A vehicle's module 2 pinion turns an 800 kg drive wheel through this gear, which also joins the gear case, slewing bearing and motor. From the case's top as zero, M8 screws enter it at (21, ±57), (−26, ±55), (−77, ±31) and (102, ±53), and 5 mm dowels stand out 6 mm at (−61, 0) and (−2, 60); the bearing's inner ring, 190 mm bore, lies from 25 to 38 mm, and its outer ring hangs in a fixed 254 mm ring from 21.5 mm up, with a retainer of 209 to 245 mm diameter reaching down to 19 mm. The motor's 146 mm spigot enters from 38.5 mm, with eight M8 screws on a 163 mm circle and a 60 mm nose down to 4 mm. All must turn within 320 mm; the wheel gives 7.8 kN upward and 110 N m of steering torque, and 400 are needed yearly.

The vehicle's pinion has to pass the fixed ring, so the tooth roots must lie outside 254 mm. With 140 teeth they lie at 275 mm and the tips at 284, well inside the circle. The teeth are 16 mm high and end 5.5 mm below the ring. At 110 N m they carry only 110 / 0.14 = 790 N, so C45 needs no hardening. I turn the gear from a rolled ring and hob it.

An 8 mm web lies on the case and takes its screws. The front pair falls under the bearing's hub, so those heads sit in deep 14 mm counterbores. A groove of 207 to 247 mm gives the retainer 1 mm on each side. The hub carries the bearing on a 198 mm shoulder and receives the motor's spigot.

One dowel hole is reamed. The other is a slot pointing at it, because the two dowels are 84 mm apart and their spacing varies.

The part in FreeCAD (millimetres):

```python
"""C steering gear. z is up, with zero at the height of the axle; the case's top lies at z = 165."""

import math

import FreeCAD as App
import Part
from FreeCAD import Vector

EDGE = 0.5  # lead-in on turned edges
SLIP = 0.05  # play of a spigot, taken off the shaft
EASY = 0.02  # play of a seat that goes together by hand, ISO 286 g6 and H7
DOWEL_FLOAT = 0.5
SHIM = 0.5  # chosen or peeled to size at assembly
PITCH = {3: 0.5, 4: 0.7, 5: 0.8, 6: 1, 8: 1.25, 10: 1.5, 12: 1.75}  # ISO 261
CLEAR = {3: 3.4, 4: 4.5, 5: 5.5, 6: 6.6, 8: 9, 10: 11, 12: 13}  # ISO 273
ON_Z = Vector(0, 0, 1)


def polar(r, angle, z=0):
    return Vector(r * math.cos(math.radians(angle)), r * math.sin(math.radians(angle)), z)


def circle_of(count, d, z, first=0):
    return [polar(d / 2, first + 360 * k / count, z) for k in range(count)]


def at_z(points, z):
    return [Vector(p.x, p.y, z) for p in points]


def steps(start, *seats):
    """Corners of a stepped outline; each seat is (diameter, where it ends)."""
    corners = []
    for d, end in seats:
        corners += [(d, start), (d, end)]
        start = end
    return corners


def section(corners, edge=EDGE):
    """Half section in the XZ plane, with every square outside edge chamfered.

    Corners are (diameter, z). A third number, 0, keeps an edge sharp.
    """
    points = []
    for before, corner, after in zip(corners[-1:] + corners, corners, corners[1:] + corners[:1]):
        a, p, b = (Vector(c[0] / 2, 0, c[1]) for c in (before, corner, after))
        come, go = (p - a).normalize(), (b - p).normalize()
        if len(corner) == 2 and come.cross(go).y < -0.99 and min((p - a).Length, (b - p).Length) > 1.9 * edge:
            points += [p - come * edge, p + go * edge]
        else:
            points.append(p)
    return Part.Face(Part.makePolygon(points + points[:1]))


def drill(points, d, depth, direction=-ON_Z):
    return [Part.makeCylinder(d / 2, depth, p, direction) for p in points]


def dowel_slot(first, second, d, depth):
    """In a face that looks along -z. The first dowel places the piece by a reamed hole; the second clocks it in this slot, which points at the first."""
    r = (d + EASY) / 2
    along = (first - second).normalize()
    across = ON_Z.cross(along)
    near, far = second + along * DOWEL_FLOAT, second - along * DOWEL_FLOAT
    outline = Part.Wire([
        Part.LineSegment(far - across * r, near - across * r).toShape(),
        Part.Arc(near - across * r, near + along * r, near + across * r).toShape(),
        Part.LineSegment(near + across * r, far + across * r).toShape(),
        Part.Arc(far + across * r, far - along * r, far - across * r).toShape(),
    ])
    return Part.Face(outline).extrude(ON_Z * depth)


def half_tooth(module, teeth, backlash, r):
    """Half the angle, in degrees, that an involute tooth fills at radius r."""
    pressure = math.radians(20)
    slope = math.acos(min(module * teeth / 2 * math.cos(pressure) / r, 1))
    at_pitch = (math.pi / 2 - backlash / module) / teeth
    return math.degrees(at_pitch + math.tan(pressure) - pressure - math.tan(slope) + slope)


def gear_outline(module, teeth, z, dedendum=1.25, addendum=1.08):
    """All teeth, a little higher than the blank; one tooth points along +x."""
    pitch_r = module * teeth / 2
    root, tip = pitch_r - module * dedendum, pitch_r + module * addendum
    flank = [(r, half_tooth(module, teeth, 0.06 * module, r)) for r in (root, (root + tip) / 2, tip)]
    edges, step = [], 360 / teeth
    for k in range(teeth):
        rising, falling = ([polar(r, k * step + side * a, z) for r, a in flank] for side in (-1, 1))
        floor = [polar(root, k * step + a, z) for a in (flank[0][1], step / 2, step - flank[0][1])]
        edges += [
            Part.Arc(*rising).toShape(),
            Part.LineSegment(rising[2], falling[2]).toShape(),
            Part.Arc(*falling[::-1]).toShape(),
            Part.Arc(*floor).toShape(),
        ]
    return Part.Wire(edges)


BEARING_RA19013_BORE, BEARING_RA19013_WIDTH = 190, 13
DOWEL_D, DOWEL_LENGTH = 5, 12  # ISO 2338
DOWEL_DEPTH = DOWEL_LENGTH / 2 + 1
C_STEER_MODULE, C_STEER_TEETH = 2, 140
C_STEER_TIP = C_STEER_MODULE * (C_STEER_TEETH + 2)
C_TOP, C_STEER_TEETH_TOP = 165, 181
C_INNER_SCREWS, C_NOSE_SCREWS, C_LUG_SCREWS = (
    [Vector(x, side * y, 0) for x, y in group for side in (1, -1)]
    for group in ([(21, 57), (-26, 55)], [(-77, 31)], [(102, 53)])
)
C_CASE_DOWELS = [Vector(-61, 0, 0), Vector(-2, 60, 0)]
C_RACE_FOOT = 190
C_RACE_TOP = C_RACE_FOOT + BEARING_RA19013_WIDTH
C_GEAR_TOP = C_RACE_TOP + SHIM  # the motor flange is screwed down on the gear; the shim under its lip is peeled to nip the inner ring by 0.02 at most
C_GEAR_CROWN = 185
C_GEAR_WEB, C_GEAR_RECESS = 173, 146
C_GEAR_GROOVE_BORE, C_GEAR_GROOVE_OUTSIDE, C_GEAR_GROOVE_WIDTH = 207, 247, 12
C_STEERING_GEAR = [
    *steps(C_TOP, (C_STEER_TIP, C_STEER_TEETH_TOP)),
    (268, C_STEER_TEETH_TOP, 0),
    (252, C_GEAR_CROWN, 0),
    *steps(C_GEAR_CROWN, (198, C_RACE_FOOT), (BEARING_RA19013_BORE - SLIP, C_GEAR_TOP)),
    *reversed(steps(C_TOP, (100, C_GEAR_WEB), (C_GEAR_RECESS, C_GEAR_TOP))),
]
C_FLANGE_CIRCLE = 163

gear = section(C_STEERING_GEAR).revolve(Vector(0, 0, 0), ON_Z, 360)
gear.rotate(Vector(0, 0, 0), ON_Z, 180 / C_STEER_TEETH)  # the seam falls in a gap between teeth

groove_foot = Vector(0, 0, C_GEAR_WEB)
groove = Part.makeCylinder(C_GEAR_GROOVE_OUTSIDE / 2, C_GEAR_GROOVE_WIDTH, groove_foot).cut(
    Part.makeCylinder(C_GEAR_GROOVE_BORE / 2, C_GEAR_GROOVE_WIDTH, groove_foot))
gear = gear.cut(groove)

screws = at_z(C_INNER_SCREWS + C_LUG_SCREWS, C_GEAR_WEB)
nose_screws = at_z(C_NOSE_SCREWS, C_GEAR_TOP)
flange_screws = circle_of(8, C_FLANGE_CIRCLE, C_GEAR_TOP)
dowels = at_z(C_CASE_DOWELS, C_TOP)
core = round(8 - PITCH[8] + 0.01, 1)

gear = gear.cut([
    *drill(screws, CLEAR[8], C_GEAR_WEB - C_TOP),
    *drill(nose_screws, CLEAR[8], C_GEAR_TOP - C_TOP),
    *drill(flange_screws, 8, 15),
    *drill(dowels[:1], DOWEL_D, C_GEAR_WEB - C_TOP, ON_Z),
    dowel_slot(*dowels, DOWEL_D, DOWEL_DEPTH),
])
gear = gear.cut([
    *drill(nose_screws, 14, C_GEAR_TOP - C_GEAR_WEB),
    *drill(flange_screws, core, 15 + 3 * PITCH[8]),
])

# everything above the teeth lies within their root circle
teeth = Part.Face(gear_outline(C_STEER_MODULE, C_STEER_TEETH, C_TOP - 1)).extrude(ON_Z * (C_GEAR_TOP - C_TOP + 2))
gear = gear.common(teeth)

result = gear
Part.show(result)
```
